Two of these hold each swinging drawer handle, and each takes 35 N straight out of the drawer. The handle's 2.8 mm pivot, rough as cast, must turn freely 2.8 mm in front of a 1 mm plate with a slot 3.2 mm wide and 2.6 mm high. Behind the plate is a 12 mm wooden front with a 3.5 mm hole; at the rear the hole is countersunk to 4.4 mm in the floor of an upright groove 1.5 mm deep, 3 mm wide and 16 mm long, and nothing may stand out of that groove into the drawer. Fitting is from the front by hand, in a shop without dies, 1,200 times a year.

The pin must go in from the front and then hold from behind. A folded strip does both: the legs pass through together, then are spread up and down in the groove.

It is soft brass, 1 x 2.7 mm, bent over a mandrel. Folded, the legs measure 2.7 x 2.1 mm, with a diagonal of 3.4 mm, snug in the 3.5 mm hole. The eye is 3.7 mm inside, 0.9 mm more than the pivot, so an unmachined casting turns. Its flare lodges in the plate's slot and sets the eye's height.

Each leg has 4 mm of flat beyond its bend. It lies on the groove's floor and ends 0.5 mm below the wood's surface; the groove's sides stop it turning. With 17.5 N a leg, 1.6 mm from its support, the bend sees 17.5 x 1.6 / 0.45 = 62 MPa.

The model, in FreeCAD:

```python
"""Bail split pin. The origin is the middle of the eye; z points out of the drawer, and y up."""

import FreeCAD as App
import Part
from FreeCAD import Vector
from math import cos, radians, sin

FRONT = 12
PLATE_T = 1
LEG_SINK = 1.5
STRIP_T, STRIP_W, EYE_R = 1, 2.7, 1.85  # the eye has room for an unmachined casting
EYE_OUT, EYE_ANGLE, EYE_FLAT = 2.8, 43, 1.1
CLINCH = 4  # each leg of a split pin, spread behind the front
BAIL_GRIP = PLATE_T + FRONT - LEG_SINK

eye, bend = EYE_R + STRIP_T / 2, 1.5 * STRIP_T
c, s = cos(radians(EYE_ANGLE)), sin(radians(EYE_ANGLE))

# the neck and the knee bend about centres one behind the other
bend_y = (eye + bend) * c - EYE_FLAT * s
neck_z = -(eye + bend) * s - EYE_FLAT * c
knee_z = STRIP_T - EYE_OUT - BAIL_GRIP
end_y = bend_y + CLINCH

eye_in, eye_out = eye - STRIP_T / 2, eye + STRIP_T / 2
bend_in, bend_out = bend - STRIP_T / 2, bend + STRIP_T / 2


def point(y, z):
    return Vector(-STRIP_W / 2, y, z)


def leg(side, bend_r, eye_r):
    """Edges of one leg, from its clinched end to the eye; side is 1 for +y and -1 for -y."""

    def on_bend(z, angle):
        a = radians(angle)
        return point(side * (bend_y - bend_r * cos(a)), z + bend_r * sin(a))

    end = point(side * end_y, knee_z - bend_r)
    knee = [on_bend(knee_z, angle) for angle in (-90, -45, 0)]
    neck = [on_bend(neck_z, angle) for angle in (0, EYE_ANGLE / 2, EYE_ANGLE)]
    eye_start = point(side * eye_r * c, -eye_r * s)
    return [
        Part.LineSegment(end, knee[0]).toShape(),
        Part.Arc(*knee).toShape(),
        Part.LineSegment(knee[2], neck[0]).toShape(),
        Part.Arc(*neck).toShape(),
        Part.LineSegment(neck[2], eye_start).toShape(),
    ]


def strip_side(bend_r, eye_r):
    """Edges of one side of the strip, from one clinched end over the eye to the other."""
    over_eye = Part.Arc(
        point(eye_r * c, -eye_r * s), point(0, eye_r), point(-eye_r * c, -eye_r * s)
    ).toShape()
    return leg(1, bend_r, eye_r) + [over_eye] + leg(-1, bend_r, eye_r)[::-1]


def strip_end(y):
    return Part.LineSegment(point(y, knee_z - bend_in), point(y, knee_z - bend_out)).toShape()


edges = strip_side(bend_in, eye_out) + [strip_end(-end_y)]
# back along the inside
edges += strip_side(bend_out, eye_in)[::-1] + [strip_end(end_y)]

result = Part.Face(Part.Wire(edges)).extrude(Vector(STRIP_W, 0, 0))
Part.show(result)
```
